A folding propeller needs a hub piece that joins two blades to the motor.

- The motor's seat has an 8 mm pilot, 4 mm high, and two M3 threads 18 mm apart. Beyond 15 mm from the axis, the motor's top is 1.5 mm below the seat.
- The pivots are in line with the M3 threads, 24 mm either side of the axis.
- Each blade's root is 6 mm thick and 22 mm wide, with an eye of 10.5 mm radius, and turns between two 1 mm washers.
- Each pivot is a 5 mm plain-shank bolt, its hexagon head below, 8 mm across flats and 2.8 mm high. The nut on top must be adjustable with the hub on the motor.
- A 2 mm plate closes the top and holds the bolts' upper ends.
- The blades swing 180 degrees and must stop, folded, square to the line of pivots.
- Each blade weighs 26 g and pulls about 1,100 N at 5,700 rpm.
- 360 a year.

The pull on the blades sets the material: 6061-T6, milled, with seats, pilot and pivots cut in one set-up so that the blades run true. A second set-up faces and slots the back.

The body is 66 × 22 mm with round ends. Its floor is 5 mm thick, and a centre block rises to 13 mm. That leaves 8 mm under the top plate, which is one blade and two washers. The block is 26 mm long, so its faces stand 11 mm from each pivot. The blade's eye turns past with 0.5 mm to spare, and the flat side of its root lands on the block at both ends of the swing.

The bolt heads are too tall for the 1.5 mm below, so each sinks 2 mm into a slot 8.2 mm wide, open at the end. The slot's sides also keep the head from turning. Some 3 mm of floor still bears on the bolt: about half the pull, 520 N over 5 × 3 mm, is 35 MPa.

The model, in FreeCAD:

```python
"""Propeller yoke. The centre block spaces the top plate and stops the folded blades. Each blade's bolt bears in yoke and plate, in double shear, and a slot holds its head."""

import FreeCAD as App
import Part
from FreeCAD import Vector

M3_CLEAR = 3.4
SHAFT_D = 8
HUB_SCREWS = [(0, -9), (0, 9)]
PIVOT_Y = 24
PIVOT_HOLE = 5
PIVOT_FLATS = 8
PIVOT_SEAT_DEPTH = 2
PIVOT_SEAT_IN = 2.5
YOKE_L, YOKE_W, YOKE_T, BLADE_T, BLADE_SHANK_W, WASHER_T = 66, 22, 5, 6, 22, 1
BLADE_PIVOTS = [(0, PIVOT_Y), (0, -PIVOT_Y)]
YOKE_H = YOKE_T + BLADE_T + 2 * WASHER_T
YOKE_BLOCK_L = 2 * PIVOT_Y - BLADE_SHANK_W
PIVOT_SEAT_W = PIVOT_FLATS + 0.2


def propeller_outline():
    r = YOKE_W / 2
    y = YOKE_L / 2 - r
    outline = Part.Wire([
        Part.LineSegment(Vector(r, -y, 0), Vector(r, y, 0)).toShape(),
        Part.Arc(Vector(r, y, 0), Vector(0, y + r, 0), Vector(-r, y, 0)).toShape(),
        Part.LineSegment(Vector(-r, y, 0), Vector(-r, -y, 0)).toShape(),
        Part.Arc(Vector(-r, -y, 0), Vector(0, -y - r, 0), Vector(r, -y, 0)).toShape(),
    ])
    holes = [
        Part.Face(Part.Wire(Part.Circle(Vector(hx, hy, 0), Vector(0, 0, 1), M3_CLEAR / 2).toShape()))
        for hx, hy in HUB_SCREWS
    ]
    return Part.Face(outline).cut(holes).Faces[0]


yoke = propeller_outline().extrude(Vector(0, 0, YOKE_H))

for y in (YOKE_BLOCK_L / 2, -YOKE_BLOCK_L / 2 - YOKE_L):
    yoke = yoke.cut(Part.makeBox(YOKE_L, YOKE_L, YOKE_H, Vector(-YOKE_L / 2, y, YOKE_T)))

yoke = yoke.cut(Part.makeCylinder(SHAFT_D / 2, YOKE_H + 2, Vector(0, 0, -1)))
for x, y in BLADE_PIVOTS:
    yoke = yoke.cut(Part.makeCylinder(PIVOT_HOLE / 2, YOKE_H + 2, Vector(x, y, -1)))

# Bolt head slots, open at the yoke's ends
seat_r = PIVOT_SEAT_W / 2
seat_y = PIVOT_Y - PIVOT_SEAT_IN
for side in (1, -1):
    seat = Part.Wire([
        Part.Arc(
            Vector(-seat_r, side * seat_y, 0),
            Vector(0, side * (seat_y - seat_r), 0),
            Vector(seat_r, side * seat_y, 0),
        ).toShape(),
        Part.makePolygon([
            Vector(seat_r, side * seat_y, 0),
            Vector(seat_r, side * YOKE_L, 0),
            Vector(-seat_r, side * YOKE_L, 0),
            Vector(-seat_r, side * seat_y, 0),
        ]),
    ])
    yoke = yoke.cut(Part.Face(seat).extrude(Vector(0, 0, PIVOT_SEAT_DEPTH)))

result = yoke
Part.show(result)
```
